Once in every row, a robot draws up both its floor wheels. A central lever pulls this crosspiece upward, and the crosspiece lifts the two wheel arms through rubber buffers.

Datum: the middle of its top face, x across the robot.

- The lever is a 10 mm steel plate whose foot, 34 mm long fore and aft, stands on the top face at x = 0.
- Buffers: 40 mm across, with M8 studs 10 mm long, standing on the top face at x = ±150 mm.
- Each buffer presses down with 605 N at every lift. The part must last for years of rows, so fatigue counts.
- When lowered, the top face is 77 mm above the concrete, and a pipe 51 mm high passes beneath.
- A wall behind limits it to 22 mm rearward of the buffers' line.
- Damp, with hands nearby at service; 50 a year.

This is a double cantilever that is loaded over and over, and it is weakest where the lever's foot is welded on. There the moment is 605 N × 145 mm = 88 N m.

The wall allows little width, so I take 40 mm, which also matches the buffers. At 15 mm thick the stress is 88,000/(40 × 15²/6) = 59 MPa. That is about as far as I would take a fillet weld under repeated load. A 12 mm bar would see 92 MPa. The 15 mm still leaves about 11 mm above the pipe.

The bar is 340 mm long, so each buffer stands fully on it. The M8 threads are cut straight into the bar, which is deeper than the studs are long. S235 welds well to the lever and is coated with it. The blank is laser-cut with 12 mm corners, and its edges are broken by 0.3 mm on both faces.

The model, in CadQuery:

```python
"""Stop bar."""

import cadquery as cq

EDGE_BREAK = 0.3  # sheets that a hand meets, and that are too large to tumble, are brushed on both faces as flat blanks
SPRING_X = 150
STOP_W = 40
STOP_T = 15

result = (
    cq.Workplane("XY")
    .rect(2 * SPRING_X + STOP_W, STOP_W)
    .extrude(-STOP_T)
    .edges("|Z")
    .fillet(12)
    .faces("|Z")
    .edges()
    .chamfer(EDGE_BREAK)
    .faces(">Z")
    .workplane(origin=(0, 0, 0))
    .pushPoints([(s * SPRING_X, 0) for s in (-1, 1)])
    .hole(8)
)
```
